A driven press roller needs its crank-side bearing held inside a tubular post, and this block does that, 150 times a year. Take the roller's axis and the inner surface of the post's 2.5 mm wall as datums: the 6005 bearing (47 × 12 mm) lies against that wall and must fix the roller endways, and a 40 mm crank hub turns just beyond it. The wall is open 34 mm wide at the axis and 16.2 mm wide below, ending in a half round whose lowest point is 42 mm down; it also has 6.6 mm holes 34 mm down and 5.1 mm holes 50 mm down, all 20 mm either side. The post's bore is 35 × 75 mm, the roller pushes down with up to 4 kN, and a spring of 33 mm outside and 27 mm inside diameter stands 26.5 mm above the axis, pressing with 310 N.

The load has to reach the post without relying on screws in shear. A 16 mm boss on the block's face, 2.3 mm high, stands in the half-round end of the wall's opening. At 4 kN it bears at 4000 / (16 × 2.3) = 109 MPa.

The block is mild steel, 32 × 56 mm, reaching 60 mm below the axis. It is milled, bored and zinc plated. The bearing seat is 47 mm to H7 and exactly 12 mm deep, so the ring is shut in between its floor and the post's wall. A 42 mm hole beyond clears the hub by 1 mm all round.

Two M6 threads beside the boss pull the block to the wall. Two 5 mm dowel holes, 40 mm apart, stop it rocking. They are 12 mm deep, so a 12 mm dowel set flush with the wall can be punched on to free the block. A 26 mm boss on top centres the spring.

The part in OpenSCAD (millimetres):

```openscad
// Crank block. Its bearing is shut in between the seat's floor and the upright's wall, and locates the roller.

$fn = 96;
eps = 0.01;

BEARING = [25, 47, 12]; // 6005
LOW_BLOCK = [32, 56, 60]; // thickness, width, depth under the axis
CLEAR_D = 42;
// the boss on which a lower block stands, and the screws beside it
REST_D = 16;
REST_H = 2.3;
REST_Z = -34;
REST_Y = 20;
BLOCK_PIN_Z = -50; // two dowels under the screws set each lower block to its upright; they are punched on through the wall to free it
LOW_SEAT = 26.5;
BOSS_D = 26;
BOSS_H = 6;
DOWEL = [5, 12];
METRIC = [6, 1]; // thread, pitch
TAPPED = 14;

end_play = 0;

thick = LOW_BLOCK[0];
wide = LOW_BLOCK[1];
depth = LOW_BLOCK[2];

// Bored along +x from the face at x = 0.
module hole(d, depth) {
    translate([-eps, 0, 0])
        rotate([0, 90, 0])
            cylinder(d = d, h = depth + eps);
}

// Blind thread, drilled three pitches deeper.
module tapped(d, pitch, depth) {
    hole(d, depth);
    hole(d - pitch, depth + 3 * pitch);
}

module lower() {
    difference() {
        union() {
            translate([0, -wide / 2, -depth])
                cube([thick, wide, depth + LOW_SEAT]);
            translate([thick / 2, 0, LOW_SEAT - eps])
                cylinder(d = BOSS_D, h = BOSS_H + eps);
            translate([-REST_H, 0, REST_Z])
                rotate([0, 90, 0])
                    cylinder(d = REST_D, h = REST_H + eps);
        }

        // the face on the upright
        hole(BEARING[1], BEARING[2] + end_play); // H7
        hole(CLEAR_D, thick + eps);
        for (s = [-1, 1]) {
            translate([0, s * REST_Y, REST_Z])
                tapped(METRIC[0], METRIC[1], TAPPED);
            translate([0, s * REST_Y, BLOCK_PIN_Z])
                hole(DOWEL[0], DOWEL[1]);
        }
    }
}

lower();
```
